Structural link between a robot's roll joint and its wrist. X runs from the root face along the roll axis. 400 a year; wet grit.

- Root: steel flange 144, spigot 90×4, eight M6 on 126, 6 mm pin below on 126.
- Wrist axis at X 533: hub 96 wide, radius 66, swings ±115°.
- Drive side: reducer flange 107×12 seated 60 from mid-plane, pilot 86, ten M5 on 96.
- Idle side: trunnion seated at 68, pilot 66, four M5 on 80.
- Motor, 60 square, 126 long, lies across at X 395.5. Its plate seats at 68, with M5 at −45/±22 and +45/±33.
- Lead grommet, 44 mm, at X 268.
- Covers at ±68: M4 at X 336/±44, 468/±60, 578/±45.
- Conduit rail on the drive cheek's top edge: three M6, 38 apart, middle at X 412, 66 up.
- Wrist load: 700 N and 137 N m.

A hollow link with a fork, a motor bay and a web is one casting or many welded pieces. At 400 a year I sand cast it in A356 round two cores and mill the seats.

The neck is a round tube, 84 mm outside with 6 mm walls at its thinnest. There, 325 mm from the wrist, it sees 700 × 0.325 + 137 = 365 N m on 26.8 cm³, or 14 MPa. The wall is set by casting, not by strength.

The cheeks run from 51 to 68 mm off the mid-plane, which leaves 3 mm beside the hub. A recess 8 mm deep brings the reducer to its seat at 60 mm and leaves 9 mm of thread. The gap's back is a vee, for the wrist's swing.

Windows of 70 by 88 mm let the motor in from the side. A 5 mm web with a cored hole holds the grommet. The root flange is 14 mm thick and is faced on its back for the screw heads.

CAD program (CadQuery, mm):

```python
"""Forearm. Here X starts 292 behind the root face, on the roll axis; Y is up, and Z points to the drive side."""

import math
import cadquery as cq


def pos(x, y=0, z=0):
    return cq.Location((x, y, z))


def up(z):
    return pos(0, 0, z)


def turn(angle):
    return cq.Location((0, 0, 0), (0, 0, 1), angle)


FOREARM_LENGTH = 825
FLIP = cq.Location((0, 0, 0), (1, 0, 0), 180)
FORWARD = cq.Location((0, 0, 0), (0, 1, 0), 90)
BACKWARD = cq.Location((0, 0, 0), (0, 1, 0), -90)
UPWARD = cq.Location((0, 0, 0), (1, 0, 0), -90)
PITCH = {3: 0.5, 4: 0.7, 5: 0.8, 6: 1, 8: 1.25, 10: 1.5, 12: 1.75, 16: 2, 20: 2.5}
CLEARANCE = {3: 3.4, 4: 4.5, 5: 5.5, 6: 6.6, 8: 9, 10: 11, 12: 13.5, 16: 17.5}
LEAD_IN = 0.5
DOWEL_PLAY = 0.02
STOCK, DRAFT = 3, 1.5  # on castings
ZERO_HOLE_D, ZERO_HOLE_DEPTH = 6, 8  # one on each side of a joint, both square to its axis: at its zero they are parallel, and a gauge with two pins enters them
RV4_FACE = 32
CARRIER_PILOT = 4
WAVE_D, WAVE_FLANGE, WAVE_NOSE, WAVE_FACE = 107, 12, 86, 26
WAVE_PCD, WAVE_SCREW, WAVE_COUNT = 96, 5, 10
BELT_PITCH, BELT_TEETH = 5, 85  # HTD 425-5M
PULLEY_TEETH = 30
ELBOW_NOSE = 245
ADAPTER_D, ADAPTER_T, ADAPTER_SPIGOT = 144, 19, 90
ADAPTER_PCD, ADAPTER_SCREW, ADAPTER_COUNT, ADAPTER_DOWEL = 126, 6, 8, 6
FOREARM_ROOT = ELBOW_NOSE + RV4_FACE - CARRIER_PILOT + ADAPTER_T
FOREARM_FLANGE, FOREARM_WALL, FOREARM_COLLAR = 14, 6, 114
# x, half width, half height, fullness
NECK_ROWS = [(298, 56, 56, 2), (350, 54, 54, 2), (420, 47, 47, 2), (500, 42, 42, 2), (550, 43, 44, 2.1), (595, 49, 55, 2.8), (650, 56, 64, 4)]
FORK = [(FOREARM_LENGTH, 0, 71), (650, 22, 38), (650, -22, 38)]
FORK_SEAM = 68
FORK_GAP = 51
WRIST_COVER_SCREW = 4
FORK_CHEEK = (FORK_GAP + FORK_SEAM) / 2
RAIL_BACK, RAIL_PAD, RAIL_FOOT, RAIL_SCREWS, RAIL_SCREW = 116, 4, 96, (-38, 0, 38), 6
WRIST_COVER_SCREWS = [(x, side * y) for x, y in [(628, 44), (760, 60), (870, 45)] for side in (1, -1)]
BELT_SPAN = (BELT_TEETH - PULLEY_TEETH) * BELT_PITCH / 2
LEAD_WEB_X, LEAD_WEB_T, LEAD_WEB_HOLE = 560, 5, 44  # across the forearm, with a cored hole for the grommet that grips the wrist's leads
J5_MOTOR_X = FOREARM_LENGTH - BELT_SPAN
MOTOR_PLATE_SCREWS = [(-45, 22), (-45, -22), (45, -33), (45, 33)]  # its front screws stand beside the belt
WRIST_OUTPUT = 46
TRUNNION_PILOT, TRUNNION_PCD = 66, 80


def polar(r, angle):
    return r * math.cos(math.radians(angle)), r * math.sin(math.radians(angle))


def ring(at, pcd, count, start=None):
    """Places on a bolt circle; unless told otherwise they straddle X."""
    return [at * pos(*polar(pcd / 2, (180 / count if start is None else start) + 360 * k / count)) for k in range(count)]


def spots(at, points):
    return [at * pos(*point) for point in points]


def flank(a, b):
    """The direction of the outward normal of the tangent from disc a to disc b, each (x, y, r)."""
    return math.degrees(math.atan2(b[1] - a[1], b[0] - a[0]) - math.acos((a[2] - b[2]) / math.dist(a[:2], b[:2])))


FORK_SIDES = [up(FORK_SEAM), FLIP * up(FORK_SEAM)]
FORK_TOP = pos(FOREARM_LENGTH) * turn(flank(*FORK[:2]) - 90) * pos(-RAIL_BACK, FORK[0][2] + RAIL_PAD)
RAIL_SEAT = FORK_TOP * cq.Location((0, 0, 0), (1, 0, 0), DRAFT) * up(FORK_CHEEK)
TRUNNION_SEAT = FORK_SIDES[1] * pos(FOREARM_LENGTH)


def outline(discs, grow=0.0, z=0.0):
    """The taut line round discs (x, y, r), which are listed anticlockwise."""
    edges = []
    for before, disc, after in zip(discs[-1:] + discs[:-1], discs, discs[1:] + discs[:1]):
        start, end = flank(before, disc), flank(disc, after)
        angles = (start, start + (end - start) % 360 / 2, end)
        arc = [cq.Vector(disc[0], disc[1], z) + cq.Vector(*polar(disc[2] + grow, angle)) for angle in angles]
        following = cq.Vector(after[0], after[1], z) + cq.Vector(*polar(after[2] + grow, end))
        edges += [cq.Edge.makeThreePointArc(*arc), cq.Edge.makeLine(arc[2], following)]
    return cq.Wire.assembleEdges(edges)


def oblong(length, width, r, x=0, y=0):
    """The discs of a rectangle with round corners."""
    return [(x + i * (length / 2 - r), y + j * (width / 2 - r), r) for i, j in ((1, 1), (-1, 1), (-1, -1), (1, -1))]


def slab(discs, z0, z1, grow=0.0, draft=DRAFT):
    """A prism on that outline which narrows by its draft from z0 to z1."""
    lean = abs(z1 - z0) * math.tan(math.radians(draft))
    return cq.Solid.makeLoft([outline(discs, grow, z0), outline(discs, grow - lean, z1)], True)


def spun(*points):
    """A solid of revolution about Z through corners (r, z)."""
    return cq.Workplane("XZ").polyline(points).close().revolve(360, (0, 0, 0), (0, 1, 0)).val()


def rod(d, z0, z1, bore=0):
    return spun((bore / 2, z0), (d / 2, z0), (d / 2, z1), (bore / 2, z1))


def cross_section(x, half, height, power, slope):
    """The outline across X at x, widest at mid height. power: 2 an ellipse, 6 nearly square. Both halves lean in by slope."""
    edges = []
    lean = min(slope * height, 0.6 * half)
    for high in (height, -height):
        fine = []
        for k in range(401):
            t = k * math.pi / 400
            rise = abs(math.sin(t)) ** (2 / power) if 0 < k < 400 else 0
            across = math.copysign(abs(math.cos(t)) ** (2 / power), math.cos(t))
            fine.append(cq.Vector(x, (half - lean * rise) * across, high * rise))
        run = [0]
        for a, b in zip(fine, fine[1:]):
            run.append(run[-1] + (b - a).Length)
        points, i = [fine[0]], 0
        for k in range(1, 12):
            s = run[-1] * k / 12
            while run[i + 1] <= s:
                i += 1
            points.append(fine[i] + (fine[i + 1] - fine[i]) * ((s - run[i]) / (run[i + 1] - run[i])))
        points.append(fine[-1])
        ways = [cq.Vector(0, -lean, way * high).normalized() * (run[-1] / 12) for way in (1, -1)]
        edges.append(cq.Edge.makeSpline(points, tangents=ways, parameters=[float(k) for k in range(13)], scale=False))
    return cq.Wire.assembleEdges(edges)


def even(rows):
    """Rows at even steps, on curves that pass through the given ones and never overshoot them."""
    steps = [math.hypot(b[0] - a[0], max(abs(v - u) for u, v in zip(a[1:3], b[1:3]))) for a, b in zip(rows, rows[1:])]
    rates = [[(v - u) / h for u, v in zip(a, b)] for a, b, h in zip(rows, rows[1:], steps)]
    slopes = [rates[0], *([2 * p * q / (p + q) if p * q > 0 else 0 for p, q in zip(a, b)] for a, b in zip(rates, rates[1:])), rates[-1]]
    out, count = [], 16
    for i in range(count):
        s, k = i * sum(steps) / (count - 1), 0
        while k < len(steps) - 1 and s > steps[k]:
            s, k = s - steps[k], k + 1
        t, h = s / steps[k], steps[k]
        out.append([(1 + 2 * t) * (1 - t) ** 2 * a + t * (1 - t) ** 2 * h * p + t * t * (3 - 2 * t) * b + t * t * (t - 1) * h * q
                    for a, b, p, q in zip(rows[k], rows[k + 1], slopes[k], slopes[k + 1])])
    return out


def body(rows, wall=0):
    """A smooth solid along X through rows (x, half width, half height, fullness); with a wall, the room inside it."""
    rows = even(rows)
    wires = []
    for k, (x, y, z, power) in enumerate(rows):
        a, b = rows[max(k - 1, 0)], rows[min(k + 1, len(rows) - 1)]
        steep = [math.hypot(1, (b[i] - a[i]) / (b[0] - a[0])) for i in (1, 2)]
        wires.append(cross_section(x, y - wall * steep[0], z - wall * steep[1], power, math.tan(math.radians(DRAFT)) * steep[0]))
    return cq.Solid.makeLoft(wires)


def machine(piece, places, cutter):
    return piece.cut(cq.Workplane().newObject([cutter.moved(at) for at in places]), clean=False)


def face_off(piece, at, reach=1200):
    """A flat right across the piece."""
    return machine(piece, [at], rod(2 * reach, 0, 40))


def bore(piece, at, d, start, end, fit=False):
    """A bore between two depths; a fit is H7 and has a lead-in."""
    depth, r = end - start, d / 2
    mouth = [(r, -LEAD_IN), (r + LEAD_IN, 0)] if fit else [(r, 0)]
    return machine(piece, [at * up(-start)], spun((0, -depth), (r, -depth), *mouth, (0, 0)))


def drill_point(d, depth, jig=False):
    """140 degrees on the mill, 118 in a jig."""
    return (0, -depth - d / 2 * math.tan(math.radians(31 if jig else 20))), (d / 2, -depth)


def drill(piece, places, d, depth, jig=False):
    return machine(piece, places, spun(*drill_point(d, depth, jig), (d / 2, 0.5), (0, 0.5)))


def dowel_hole(piece, places, d, depth):
    """A blind H7 hole, with the drill's run-out under it."""
    under = round(d - 0.2, 1)
    return machine(piece, places, spun(*drill_point(under, depth + 1), (under / 2, -depth), (d / 2, -depth), (d / 2, 0.5), (0, 0.5)))


def tap(piece, places, d, depth, jig=False):
    """A metric coarse thread; its core hole runs two pitches deeper."""
    core, deep = round(d - PITCH[d] + 0.01, 1), depth + 2 * PITCH[d]
    return machine(piece, places, spun(*drill_point(core, deep, jig), (core / 2, -depth), (d / 2, -depth), (d / 2, 0.5), (0, 0.5)))


def forearm_skin():
    root = pos(FOREARM_ROOT) * FORWARD
    fork = cq.Workplane(obj=slab(FORK, 0, FORK_SEAM + STOCK, grow=2)).union(slab(FORK, 0, -FORK_SEAM - STOCK, grow=2))
    # where the neck runs into the back of the fork
    junction = cq.selectors.BoxSelector((600, -57, -67), (640, 57, 67), boundingbox=True)
    skin = cq.Workplane(obj=body(NECK_ROWS)).union(fork).edges(junction).fillet(14)
    foot = oblong(RAIL_FOOT + 12, 12, 3, y=-6)
    pad = cq.Workplane(obj=slab(foot, 0, FORK_SEAM + STOCK).moved(FORK_TOP)).union(slab(foot, 0, -10, draft=14).moved(FORK_TOP))  # the conduit rail's pad
    taper = [(FOREARM_COLLAR / 2 + 0.5, FOREARM_FLANGE + 3), (FOREARM_COLLAR / 2 - 3, FOREARM_FLANGE + 12)]  # the screws' seat runs out on it without an edge
    flange = spun((0, -5), (ADAPTER_D / 2, -2), (ADAPTER_D / 2, FOREARM_FLANGE + 2), *taper, (0, taper[1][1]))
    return skin.union(pad).union(flange.moved(root))


def fork_gap(grow=0):
    """The room between the cheeks; its back is a vee, for the wrist's swing."""
    back = FOREARM_LENGTH - grow
    shape = [(back - 76, 20), (back - 110, 95), (back + 100, 95), (back + 100, -95), (back - 110, -95), (back - 76, -20)]
    return cq.Workplane().polyline(shape).close().extrude(FORK_GAP + grow, both=True)


def fork_eyes():
    """The cored holes in the cheeks."""
    return [rod(d - 2 * STOCK, -30, STOCK).moved(side * pos(FOREARM_LENGTH)) for side, d in zip(FORK_SIDES, (WAVE_NOSE, TRUNNION_PILOT))]


def forearm_room():
    root = pos(FOREARM_ROOT) * FORWARD
    web = (
        cq.Workplane("YZ", origin=(LEAD_WEB_X, 0, 0))
        .circle(100)
        .circle(LEAD_WEB_HOLE / 2)
        .extrude(-LEAD_WEB_T)
        .edges(cq.selectors.RadiusNthSelector(0))
        .fillet(2)
    )
    window = cq.Workplane().box(70, 88, 2 * (FORK_SEAM + STOCK)).edges("|Z").fillet(10).translate((J5_MOTOR_X, 0, 0))
    return (
        cq.Workplane()
        .box(116, 108, 2 * (FORK_GAP + 2))
        .edges("|Z")
        .fillet(32)
        .translate((J5_MOTOR_X - 7, 0, 0))
        .cut(fork_gap(8))
        .union(body(NECK_ROWS, FOREARM_WALL))
        .cut(rod(200, 0, FOREARM_FLANGE + 4).moved(root))
        .union(rod(ADAPTER_SPIGOT - 2 * STOCK, -8, 30).moved(root))
        .cut(web)
        .union(window)
    )


def make_forearm():
    root, drive_side = pos(FOREARM_ROOT) * BACKWARD, pos(FOREARM_LENGTH, 0, FORK_SEAM)
    sunk = FORK_SEAM - (WRIST_OUTPUT + WAVE_FACE - WAVE_FLANGE)
    forearm = forearm_skin().cut(fork_gap())
    for eye in fork_eyes():
        forearm = forearm.cut(eye)
    forearm = forearm.cut(forearm_room())

    forearm = face_off(forearm, root)
    forearm = bore(forearm, root, ADAPTER_SPIGOT, 0, CARRIER_PILOT + 1, fit=True)
    forearm = machine(forearm, [root * up(-FOREARM_FLANGE)], rod(ADAPTER_D + 10, -2 * STOCK, 0, FOREARM_COLLAR))
    forearm = drill(forearm, ring(root, ADAPTER_PCD, ADAPTER_COUNT), CLEARANCE[ADAPTER_SCREW], FOREARM_FLANGE + 1)
    forearm = dowel_hole(forearm, ring(root, ADAPTER_PCD, 1, -90), ADAPTER_DOWEL + DOWEL_PLAY, 8)
    for side in FORK_SIDES:
        forearm = face_off(forearm, side * pos(FOREARM_LENGTH), 300)
        forearm = tap(forearm, spots(side, WRIST_COVER_SCREWS), WRIST_COVER_SCREW, 9)
    forearm = bore(forearm, drive_side, WAVE_D + 2, 0, sunk)
    forearm = bore(forearm, drive_side, WAVE_NOSE, sunk, FORK_SEAM - FORK_GAP + 1, fit=True)
    forearm = tap(forearm, ring(drive_side * up(-sunk), WAVE_PCD, WAVE_COUNT), WAVE_SCREW, 11)
    forearm = tap(forearm, spots(pos(J5_MOTOR_X, 0, FORK_SEAM), MOTOR_PLATE_SCREWS), 5, 18)
    forearm = bore(forearm, TRUNNION_SEAT, TRUNNION_PILOT, 0, FORK_SEAM - FORK_GAP + 1, fit=True)
    forearm = tap(forearm, ring(TRUNNION_SEAT, TRUNNION_PCD, 4), 5, 12)
    forearm = tap(forearm, [RAIL_SEAT * pos(x) * UPWARD for x in RAIL_SCREWS], RAIL_SCREW, 12.5, jig=True)
    rim = FORK[0][2] + 2 - FORK_CHEEK * math.tan(math.radians(DRAFT))
    return drill(forearm, [pos(FOREARM_LENGTH, rim, FORK_CHEEK) * UPWARD], ZERO_HOLE_D, ZERO_HOLE_DEPTH, jig=True)


result = make_forearm()
```
